- Lets a wet or gloved hand work a water valve, without play on the stem.
- Datum: the small end of the stem's square; heights are up the stem.
- Stem: tapered square, 5.8 mm at the datum, widening 6° a side downwards until it meets the 8 mm shank 10.5 mm below. Its corners keep the shank's round, which tapers to 7.4 mm across over the top 2 mm. Above it stands an M5 thread 8.2 mm long, of which a 10 mm washer, a lock washer and a cap nut need 7.2 mm. The nut, at 2 N m, pulls the wheel down onto the taper.
- Packing nut: 23 mm hexagon, top at -10.5 mm with the valve shut.
- Room: 35 mm radius round the stem.
- Loads: 3 N m in normal use, 5 N m when forced; 200 N down on the edge.
- Damp rooms, hosed down.
- 20,000 a year.

A lobed grip, spokes and a tapered square can all come out of one die, and 20,000 a year carries its cost. The wheel is A380 aluminium, pressure die cast and powder coated red against the wet.

It is 62 mm across, so 3 N m takes 48 N at each side of the hand. Eight lobes stop the fingers slipping. Solid lobes would be lumps 14 mm high, so a window 10 mm high opens under each and leaves an arch of about 4 mm. The lower die half forms the windows, with 3° of draft and no slides.

The hub is 8 mm high and 16 mm across. Its square matches the stem's taper, and its top stands 1 mm above the square's small end, so the nut always pulls the wheel tight. The underside clears the packing nut by 3.5 mm. Four spokes, 5 mm wide and 4.5 mm high, join hub and ring.

CAD program (CadQuery, mm):

```python
"""Handwheel, from the underside of its rim; the brief's datum, the small end of the stem's square, is at z = 4.5."""

from math import cos, pi, radians, sin, tan
import cadquery as cq

SQUARE, SQUARE_TAPER, SQUARE_SUNK = 5.8, 6, 1  # at its small end, which stays under the hub's top; the flats run out on the shank
SQUARE_CORNER = 0.8
WHEEL_R = 31
WHEEL_HIGH = 14
LOBES = 8
DRAFT = 3
SKIRT = [(0, 30, 27.5), (3.5, 29, 26.7), (6, 25.5, 24), (8.8, 19.5, 19.3), (9.5, 13, 13)]
RING_R, RING_ROUND, RIM_ROUND = 15, 1.2, 1
LOBE_HEEL, LOBE_LEAN, LOBE_OUTER, LOBE_INNER = 17, 4, 8, 4.2
LOBE_WIDE, LOBE_ROUND, LOBE_BLEND = 6.5, 2.4, 2
WINDOW_R, WINDOW_LONG, WINDOW_WIDE, WINDOW_HIGH, WINDOW_ROUND = 22.2, 15.4, 7, 10, 2.7  # edges drawn sharp, which tumbling and the coat round off
HUB_D, HUB_TOP_D, HUB_BELOW, HUB_HIGH = 16, 14, 2.5, 8
SPOKES, SPOKE_WIDE, SPOKE_HIGH = 4, 5, 4.5
OPENING_FROM, OPENING_TO, OPENING_ROUND = 8.8, 13.6, 1.5  # between the spokes
SQUARE_SLOPE = tan(radians(SQUARE_TAPER))


def around(part):
    """A copy of the part at each lobe."""
    solid = part.solids().val()
    return cq.Compound.makeCompound(
        [solid.rotate(cq.Vector(0, 0, 0), cq.Vector(0, 0, 1), k * 360 / LOBES) for k in range(LOBES)]
    )


def lobe():
    """One grip of the wheel, along +X, before the window is opened under it."""
    lean = WHEEL_HIGH * tan(radians(LOBE_LEAN))
    foot = LOBE_WIDE / 2
    top = foot - WHEEL_HIGH * tan(radians(DRAFT))
    cheeks = (
        cq.Workplane("YZ")
        .polyline([(-foot, 0), (foot, 0), (top, WHEEL_HIGH), (-top, WHEEL_HIGH)])
        .close()
        .extrude(2 * WHEEL_R)
    )
    return (
        cq.Workplane("XZ")
        .polyline([(LOBE_HEEL, 0), (WHEEL_R, 0), (WHEEL_R - lean, WHEEL_HIGH), (LOBE_HEEL + lean / 2, WHEEL_HIGH)])
        .close()
        .extrude(LOBE_WIDE / 2, both=True)
        .faces(">Z").edges(">X").fillet(LOBE_OUTER)
        .faces(">Z").edges("<X").fillet(LOBE_INNER)
        .intersect(cheeks)
        .faces("<Y or >Y").edges("not <Z").fillet(LOBE_ROUND)
    )


def window():
    """The hollow under a lobe, which breaks through the rim on both sides of it."""
    return (
        cq.Workplane("XY")
        .center(WINDOW_R, 0)
        .slot2D(WINDOW_LONG, WINDOW_WIDE, 90)
        .extrude(WINDOW_HIGH, taper=DRAFT)
        .faces(">Z").edges().fillet(WINDOW_ROUND)
    )


def skirt_section(z, at_lobe, between):
    """The wavy outline of the rim at one height."""
    angles = [(k + 1) * pi / LOBES for k in range(2 * LOBES + 1)]
    points = [
        cq.Vector((between, at_lobe)[k % 2] * cos(a), (between, at_lobe)[k % 2] * sin(a), z)
        for k, a in enumerate(angles)
    ]
    tangent = cq.Vector(-sin(angles[0]), cos(angles[0]), 0)
    return cq.Wire.assembleEdges([cq.Edge.makeSpline(points, tangents=[tangent, tangent], scale=False)])


def wheel_form():
    """The wheel without its windows and its square hole: wavy rim, dished middle, lobes, spokes and hub."""
    hub_top, lean = HUB_HIGH - HUB_BELOW, tan(radians(DRAFT))
    skirt = cq.Workplane(obj=cq.Solid.makeLoft([skirt_section(*section) for section in SKIRT]))

    dish_profile = (
        cq.Sketch()
        .polygon([(0, hub_top), (HUB_TOP_D / 2, hub_top), (HUB_D / 2, SPOKE_HIGH), (RING_R, SPOKE_HIGH),
                  (RING_R + (WHEEL_HIGH - SPOKE_HIGH) * lean, WHEEL_HIGH), (0, WHEEL_HIGH), (0, hub_top)])
        .vertices("<Y")
        .fillet(RIM_ROUND)
    )
    dish = cq.Workplane("XZ").placeSketch(dish_profile).revolve(360, (0, 0, 0), (0, 1, 0))
    # the crest of the ring, where the dish breaks through the skirt
    wheel = skirt.cut(dish).edges().filter(lambda e: e.Center().z > 8).fillet(RING_ROUND)

    rim, lobes = wheel.val(), around(lobe())

    def at_foot(edge):
        """Whether the edge is one where a lobe rises from the rim."""
        middle = edge.positionAt(0.5)
        point = cq.Vertex.makeVertex(middle.x, middle.y, middle.z)
        return middle.z > 0.1 and all(point.distance(shape) < 1e-3 for shape in (rim, lobes))

    wheel = wheel.union(lobes).edges().filter(at_foot).fillet(LOBE_BLEND)
    wheel = wheel.faces("<Z").edges().fillet(RIM_ROUND)

    openings = (
        cq.Sketch()
        .circle(OPENING_TO)
        .circle(OPENING_FROM, mode="s")
        .parray(RING_R / 2, 0, 360, SPOKES)
        .rect(RING_R, SPOKE_WIDE, mode="s")
        .reset()
        .vertices()
        .fillet(OPENING_ROUND)
    )
    wheel = wheel.cut(cq.Workplane("XY").placeSketch(openings).extrude(hub_top, taper=-DRAFT))

    hub = cq.Solid.makeCone(
        HUB_D / 2, HUB_D / 2 - HUB_BELOW * lean, HUB_BELOW, cq.Vector(0, 0, 0), cq.Vector(0, 0, -1)
    )
    return wheel.union(hub)


def square_hole():
    """The tapered square through the hub, which seats on the stem's four flats."""
    sections = []
    for z in (0, HUB_HIGH):
        side = SQUARE + 2 * (HUB_HIGH - SQUARE_SUNK - z) * SQUARE_SLOPE
        section = cq.Sketch().rect(side, side).vertices().fillet(SQUARE_CORNER).reset()
        sections.append(section.moved(cq.Location(cq.Vector(0, 0, z - HUB_BELOW))))
    return cq.Workplane("XY").placeSketch(*sections).loft(ruled=True)


result = wheel_form().cut(around(window())).cut(square_hole())
```
